Five cross beams under the payload tray of a fast boat, 1,000 a year, pass the load of the modules to two rails below. From the beam's middle, the rails' M10 bolts lie at ±286 mm, the tray's at ±360 and the customer's module bolts at ±140 and ±420, all M10; those of tray and modules come from above, into nuts on 26 mm plates, which are bonded under the flange and which nobody can reach later; the tray is 960 mm wide. In a slam one beam takes 3.5 kN, at worst all of it on the two inner module bolts, and it stands in damp, salty air.

The nuts must sit under the top face and be fitted from the side, so an open channel suits better than a tube. I saw it from 6061-T6 stock, 50 mm high, 40 mm wide and 4 mm thick, and drill it in a jig. Bare 6061 stands the damp, salty air.

It is 940 mm long, which keeps both ends 10 mm inside the tray's edges.

At worst, 1.77 kN act on each inner hole, 146 mm inside the rail. That gives 258 N m. With the hole taken out of the top flange the section modulus is about 6,190 mm³, so the bending stress is 42 MPa. The load also twists the channel, whose shear centre lies 14 mm behind its back and so 36 mm from the bolts. If nothing else held the beam, each end would take 63 N m; with a torsion constant of about 2,600 mm⁴ that is 97 MPa of shear. Together they make 174 MPa, and 6061-T6 yields at 240. If two of the five beams carried everything, bending alone would stay near 105 MPa, but a beam free to twist would come to 435 MPa by the same sum and yield. That case holds only if tray and modules keep the beams from twisting.

All holes are 11 mm and lie 22 mm from the channel's back, in the open part of the flange, where a nut has room. At the rails they go through both flanges. At tray and modules they go through the upper flange only, so the lower one stays whole.

CAD program (FreeCAD, mm):

```python
"""Tray bearer.

It lies along y, which is athwart in the boat, with its middle at y = 0, its back on x = 0 and z up from half its height.
"""

import FreeCAD as App
import Part
from FreeCAD import Vector

SIDES = (1, -1)  # both ways from the beam's middle
CLEAR = {3: 3.4, 4: 4.5, 5: 5.5, 6: 6.6, 8: 9, 10: 11, 12: 13.5, 16: 17.5}  # clearance holes by thread
STRINGER_AT = 286
RAIL_AT = STRINGER_AT
TRAY = (960, 2080, 70, 3)
TRAY_BOLTS = 360
MODULE_HOLES = (140, 420)
BEARER = (40, 50, 4)
BEARER_GAUGE = 22


def drill(part, holes):
    """Drills (points, diameter, depth) down into the part; each point lies on the face where its drill enters."""
    drills = [
        Part.makeCylinder(diameter / 2, depth, point, Vector(0, 0, -1))
        for points, diameter, depth in holes
        for point in points
    ]
    return part.cut(drills)


BEARER_HALF = TRAY[0] / 2 - 10


def tray_bearer_holes():
    """Through both flanges for the rails; through the upper one, over captive nuts, for the tray and the user's modules."""
    at = lambda places: [Vector(BEARER_GAUGE, side * y, BEARER[1] / 2) for y in places for side in SIDES]
    return [(at([RAIL_AT]), CLEAR[10], BEARER[1] + 2), (at([TRAY_BOLTS, *MODULE_HOLES]), CLEAR[10], BEARER[2] + 4)]


sizes = BEARER
run = (-BEARER_HALF, BEARER_HALF)
holes = tray_bearer_holes()

wide, high, wall = sizes
length = run[1] - run[0]
bar = Part.makeBox(wide, length, high, Vector(0, run[0], -high / 2))
bar = bar.cut(Part.makeBox(wide, length, high - 2 * wall, Vector(wall, run[0], -high / 2 + wall)))
bar = drill(bar, holes)

result = bar
Part.show(result)
```
